Three lift chains of a pallet truck end on the frame, and this part holds them. Each pulls straight up with 7 kN at rated load, for 240,000 lifts.

Datum: front face of the mast's yoke, truck centre line, top of the drive plate. The chain anchors have M16 stems at 2.5 behind the datum face, at 0 and 55 either side. Each is locked by nuts, 24 across flats, above and below.

The yoke is 15 thick with an 8 thick bulkhead right behind it. Both are steel and both are cut away between 78 left and 78 right, so they can carry the part's ends. The yoke comes that close only from height 0 to 30, and its edges there are bevelled 7 × 7 above and below for welds. The drive plate's top, at height 0, starts 23 behind the datum.

The lift cylinder's back is 14.5 in front of the datum, the steered drive motor's flange swings to 70 behind it. The chain anchors' heads begin 111 up. We build 150 trucks a year.

A short beam between the two cheeks of the yoke does this job. I saw it from 50 × 30 flat bar in S355, 156 long, and drill three 17 mm holes. Nothing else needs machining.

Taken as simply supported, the middle bears 10.5 × 78 − 7 × 55 = 434 N·m. Across the hole that is 434,000 / ((50 − 17) × 30² / 6) = 88 MPa; welded ends lower it.

The bar starts 12 in front of the yoke, 2.5 clear of the cylinder. The holes then lie 14.5 from its front edge, so the nuts rest fully on it. The chains pull within the yoke's thickness, and the yoke takes the load with little twist.

At the back the bar stands 15 out of the bulkhead, which gives room for a second pair of fillet welds.

The model, in build123d:

```python
"""Anchor bar. x runs aft from its front face, 12 in front of the datum; z = 0 is the drive plate's top."""

from build123d import *

OPENING_Y = 78
TIE_BAR = (50, 30, 159)  # depth, height and front of the bar; its front and RAM_X count from the forks' heel, 171 in front of the datum
RAM_X = 120
TREAD_D = 92
CHAIN_PITCH = 55
CHAIN_YS = (CHAIN_PITCH, 0, -CHAIN_PITCH)
CHAIN_T = 15.1
CHAIN_R = (TREAD_D + CHAIN_T) / 2
STEM_D = 16


def bore(d, places, length=1000):
    """Holes of diameter d at places, reaching length / 2 each way."""
    with Locations(*places):
        Cylinder(d / 2, length, mode=Mode.SUBTRACT)


CLEAR = {3: 3.4, 4: 4.5, 5: 5.5, 6: 6.6, 8: 9, 10: 11, 16: 17}

with BuildPart() as bar:
    Box(TIE_BAR[0], 2 * OPENING_Y, TIE_BAR[1], align=(Align.MIN, Align.CENTER, Align.MIN))
    bore(CLEAR[STEM_D], [(RAM_X + CHAIN_R - TIE_BAR[2], y) for y in CHAIN_YS])

result = bar.part
```
